- Job: keep hot flue gas off the steel of a boiler's outlet duct.
- The duct is 6 mm steel, 1,824 mm wide and 2,050 mm high inside, and 700 mm long from the boiler's rear wall to the end of its sides, where a 12 mm thick flange with the same opening follows. Its first 221 mm lie inside the boiler's casing, among wall tubes at about 260 °C and behind 100 mm of wool. The rest stands outdoors without insulation.
- Gas: 29.5 kg/s at up to 600 °C. The fan has 35 mbar for the whole boiler, so the duct may take little of it.
- Five upright 88.9 mm tubes cross the duct's inlet. Their axes lie 4 mm before its start, and 152, 456, 760, 1,368 and 1,672 mm from the side wall nearer the boiler's middle. The rear wall's fins are cut away only between these tubes, in four openings 185, 185, 489 and 185 mm wide and as high as the lined mouth.
- One per boiler, 12 boilers a year.

Both the steel's temperature and the gas speed depend on one size, the lining's thickness. I chose 75 mm of refractory castable on all four sides.

With about 1 W/m·K in the castable and 20 W/m²·K outside, the duct's steel reaches 25 + 575 × 0.05 / (0.075 + 0.05) = 255 °C outdoors. Inside the casing the air is about as hot as the wall tubes, and the steel reaches some 260 + 340 × 0.05 / (0.075 + 0.05) = 396 °C. Mild steel bears that in a duct without pressure, but with little to spare. Both are estimates, to be tested.

The bare duct burns at a touch. Wool outside would make the steel hotter still. The site brings the platforms, so I ask their designer for a mesh guard round the bare steel wherever a platform brings people within reach. Its openings should be at most 20 mm wide, and it should stand 120 mm clear of the duct and its flange.

The mouth that remains is 1,674 × 1,900 mm, or 3.18 m². Gas at 0.40 kg/m³ passes at 29.5 / (0.40 × 3.18) = 23 m/s, with a velocity head of about 1 mbar. The inlet is narrower: the four openings between its tubes leave 1.044 × 1.900 = 1.98 m², where the gas reaches 37 m/s and a head of 2.8 mbar. Even if all of that is lost, it is 8% of the fan's 35 mbar.

Without studs to key it to the steel, the top slab, about 200 kg, could fall. Before casting, V-shaped studs of 6 mm stainless steel 304 wire, 50 mm high, are therefore welded to all four sides, at most 200 mm apart. The top has 40 of them, ten by four, so each carries about 5 kg. The castable covers their tips by 25 mm. The model leaves the studs out.

The lining is cast in place, so it takes up the duct's own errors. If it were only as long as the duct's 700 mm sides, it would leave the flange's inner edge bare to the gas. It is 712 mm long, and ends flush with the flange's outer face. I therefore ask the planner of the boiler's assembly to have the flange welded on before this lining is cast. The rear cladding goes on before both, because the flange doesn't pass through its opening. At the inlet the tubes stand about 40 mm into the duct. The top and bottom slabs therefore have five round grooves each, which the castable forms against the tubes. The side slabs miss the tubes and stay plain.

The model, in build123d:

```python
"""Flue lining, without the V-shaped studs that hold it: 50 high, at most 200 apart, welded to the duct.

The origin lies in the plane of the tubes' axes, at the duct's lower corner nearer the boiler's middle.
X runs across the duct, Y up and Z into the boiler, so the duct starts at z = -4 and runs toward -Z.
"""

from math import asin, cos, degrees, radians, sin, sqrt
from build123d import *

LENGTH = 10400
WATER_Z = 1250
STEAM_Z = 9400
WALL_TUBE = (88.9, 5)
HEADER = (219, 12.5)
TUBE_R, HEADER_R = WALL_TUBE[0] / 2, HEADER[0] / 2
BANK_HALF = 580
STEAM, WATER = (STEAM_Z, 870), (WATER_Z, 495)  # drums: height of the axis, outer radius
PITCH, PANEL_TUBES, PANELS = 152, 16, 4
PANEL = PITCH * PANEL_TUBES
PANEL_X = [LENGTH / 2 + (k - PANELS / 2) * PANEL for k in range(PANELS)]
FIN_X = [PANEL_X[0] + k * PITCH for k in range(PANELS * PANEL_TUBES + 1)]
TUBE_X = [x + PITCH / 2 for x in FIN_X[:-1]]
FIN_T = 8
WELD_GAP = 0.1
FIN_ROOT = 1
SEAL_BAR_W, SEAL_BAR_AT = 80, 90  # a seal bar lies so far beside the stubs' axes
DOOR_X, REAR_PIPE_X, REAR_PIPE_LANE = [TUBE_X[26], TUBE_X[58]], (870, 3590), 170  # the rear tubes stand aside for doors and steam pipes
REAR_X = sorted([x for x in TUBE_X[::2] if all(abs(x - other) > REAR_PIPE_LANE for other in (*DOOR_X, *REAR_PIPE_X))]
                + [x + side * REAR_PIPE_LANE for x in REAR_PIPE_X for side in (-1, 1)])
FLUE_LINING = 75
FLUE_X = (TUBE_X[51], TUBE_X[63])
FLUE_Z = (6120, 8170)
FLUE_DEPTH = 700
FLUE_FLANGE_T = 12
LINING_DEPTH = FLUE_DEPTH + FLUE_FLANGE_T  # flush with the flange's outer face


def ray(angle):
    return Vector(0, sin(radians(angle)), cos(radians(angle)))


def chord(radius, offset):
    """Half the chord of a circle at that offset from its centre."""
    return sqrt(radius ** 2 - offset ** 2)


def span_of(span):
    return span[1] - span[0]


def corners(u0, u1, v0, v1):
    return [(u0, v0), (u1, v0), (u1, v1), (u0, v1)]


def plate(outline, thickness, holes=(), windows=()):
    """Flat stock from z = 0, with round holes (u, v, d) and windows (u0, u1, v0, v1)."""
    with BuildPart() as part:
        with BuildSketch():
            Polygon(*outline, align=None)
            for u, v, d in holes:
                with Locations((u, v)):
                    Circle(d / 2, mode=Mode.SUBTRACT)
            for window in windows:
                Polygon(*corners(*window), align=None, mode=Mode.SUBTRACT)
        extrude(amount=thickness)
    return part.part


def side_reach(drum):
    """From a drum's axis to those of the division and rear wall's headers beside it."""
    return chord(drum[1], SEAL_BAR_AT) + SEAL_BAR_W + chord(HEADER_R, SEAL_BAR_AT)


def side_angle(drum):
    lean = degrees(asin(BANK_HALF / side_reach(drum)))
    return lean if drum is WATER else 180 - lean


SIDE_Z = [drum[0] + ray(side_angle(drum)).Z * side_reach(drum) for drum in (WATER, STEAM)]
SIDE_HEIGHT = span_of(SIDE_Z) - HEADER[0] - FIN_ROOT
FLUE_MOUTH = [edge + side * FLUE_LINING for span in (FLUE_X, FLUE_Z) for edge, side in zip(span, (1, -1))]

with BuildPart() as part:
    with Locations((-FLUE_X[0], -FLUE_Z[0], -FIN_T / 2 - LINING_DEPTH)):
        add(plate(corners(*FLUE_X, *FLUE_Z), LINING_DEPTH, windows=[FLUE_MOUTH]))
    with Locations(*[(x - FLUE_X[0], 0) for x in REAR_X if x > FLUE_X[0]]):
        Cylinder(TUBE_R + WELD_GAP, 2 * SIDE_HEIGHT, rotation=(90, 0, 0), mode=Mode.SUBTRACT)

result = part.part
```
